- Styled trim across the roof of a small quadcopter's canopy, swept to the rear so that the tail is easy to tell.
- Coordinates start at the craft's centre on the floor, y to the nose.
- Roof: crown at z 34.9 over y = 0, rising 7.5 degrees to the nose, 40 mm radius across. Behind y -2.2 it falls away beyond x ±4.6.
- One roof slot takes it: 4.1 mm in x, from y -1.2 to 1.85. A collar inside ends at z 32.3.
- Another trim piece begins at y 7.8.
- It must press on from above, not turn in its place, and bend rather than break in a crash.
- As light as it can be; 50,000 a year.

One slot has to hold the whole piece, so two hooks go down it back to back. Their 0.35 mm barbs face front and rear and catch under the collar. Each hook is 4 mm wide at its root, in the 4.1 mm slot, which stops the wing from turning.

PP takes the 5 to 7 percent strain of snapping in, and lets the free ends bend in a crash. The part is injection moulded, with the parting along the roof's curve.

The underside copies the roof, so the middle lies flat on it. Two prongs sweep back to y -11.9 and stand free where the roof falls away. The wing is 1.2 mm thick at the front. Behind a crease at y -4.1 the top slopes 3 degrees more, which thins the prongs to about 0.8 mm at their ends and saves mass where they carry least. The top edges are rounded by 0.3 mm as far back as the crease. Behind it the thinning, 0.4 mm deep at the ends, cuts the rounding away, so the prongs' ends have sharp top edges.

The model, in build123d:

```python
"""Canopy wing."""

import math
from build123d import *

DIAGONAL = 80.8
ARM = DIAGONAL / 2 / math.sqrt(2)
RIB_DRAFT = 0.6
SKIRT_Z = 21.0
ROOF_Z = 34.9
ROOF_R = 40.0
ROOF_SLOPE = 7.5
WING_T, WING_FRONT, WING_BACK, WING_CREASE, WING_TAPER = 1.2, 1.8, -1.15, -4.1, 3
HOOK_L, HOOK_T, HOOK_BARB, HOOK_LEAN, HOOK_PLAY, HOOK_DRAFT = 3.0, 0.85, 0.35, 0.05, 0.1, 3  # the trim's snap hooks
WING_HOOK_Z = 32.3
WING_HOOK_W = 4.0
WING_HOOKS = [Location((0, WING_FRONT, WING_HOOK_Z), 90), Location((0, WING_BACK, WING_HOOK_Z), -90)]


def mirrored(half):
    """A closed outline from its right half."""
    return half + [(-x, y) for x, y in half[::-1] if x]


def rib(outline, width, top, corner=0.0, draft=RIB_DRAFT):
    """A rib in the plane XZ, so wide at the height top, and drafted downward."""
    low = min(z for _, z in outline) - 1
    lean = math.tan(math.radians(draft))
    with BuildPart() as web:
        with BuildSketch(Plane.XZ) as side:
            Polygon(*outline, align=None)
            if corner:
                fillet(side.vertices().filter_by(lambda v: v.Y < low + 6), corner)
        extrude(amount=width, both=True)
        with BuildSketch(Plane.YZ):
            Polygon(*mirrored([(width / 2 - lean * (top - low), low), (width / 2 + lean, top + 1)]), align=None)
        extrude(amount=2 * ARM, both=True, mode=Mode.INTERSECT)
    return web.part


def vault(height, radius, slope, lift=0.0, at=0.0):
    """All that lies under a barrel roof with its crown at this height over y = at, rising to the nose by slope."""
    way = Vector(0, math.cos(math.radians(slope)), math.sin(math.radians(slope)))
    with BuildPart() as roof:
        with BuildSketch(Plane((0, at, height), (1, 0, 0), -way)):
            with BuildLine():
                arc = CenterArc((0, -radius), radius + lift, 40, 100)
                Polyline(arc @ 0, ((arc @ 0).X, -height), ((arc @ 1).X, -height), arc @ 1)
            make_face()
        extrude(amount=40, both=True)
    return roof.part


def hook(width):
    """A snap hook whose barb points along x, and catches under z = 0."""
    tip = HOOK_LEAN + HOOK_BARB
    return rib([(0, HOOK_L), (HOOK_LEAN, -HOOK_PLAY), (tip, -HOOK_PLAY), (tip, -0.5), (-0.05, -1.3), (-0.55, -1.3), (-HOOK_T, HOOK_L)], width, HOOK_L, draft=HOOK_DRAFT)


outline = [(10.2, WING_FRONT), (10.65, -11.9), (9.4, -11.9), (7.1, -2.4), (5.9, WING_BACK)]
with BuildPart() as wing:
    with BuildSketch(Plane.XY.offset(SKIRT_Z)) as plan:
        Polygon(*mirrored(outline[::-1]), align=None)
        fillet(plan.vertices().filter_by(lambda v: v.Y > -11), 1.5)
        fillet(plan.vertices().filter_by(lambda v: v.Y < -11), 0.45)
    extrude(amount=20)
    add(vault(ROOF_Z, ROOF_R, ROOF_SLOPE, WING_T), mode=Mode.INTERSECT)
    add(vault(ROOF_Z, ROOF_R, ROOF_SLOPE), mode=Mode.SUBTRACT)
    fillet(wing.faces().filter_by(lambda f: f.normal_at().Z > 0.5)[0].edges(), 0.3)
    crease = ROOF_Z + WING_CREASE * math.tan(math.radians(ROOF_SLOPE))  # the prongs thin out behind it
    add(vault(crease, ROOF_R, ROOF_SLOPE + WING_TAPER, WING_T, WING_CREASE), mode=Mode.INTERSECT)
    with Locations(*WING_HOOKS):
        add(hook(WING_HOOK_W))

result = wing.part
```
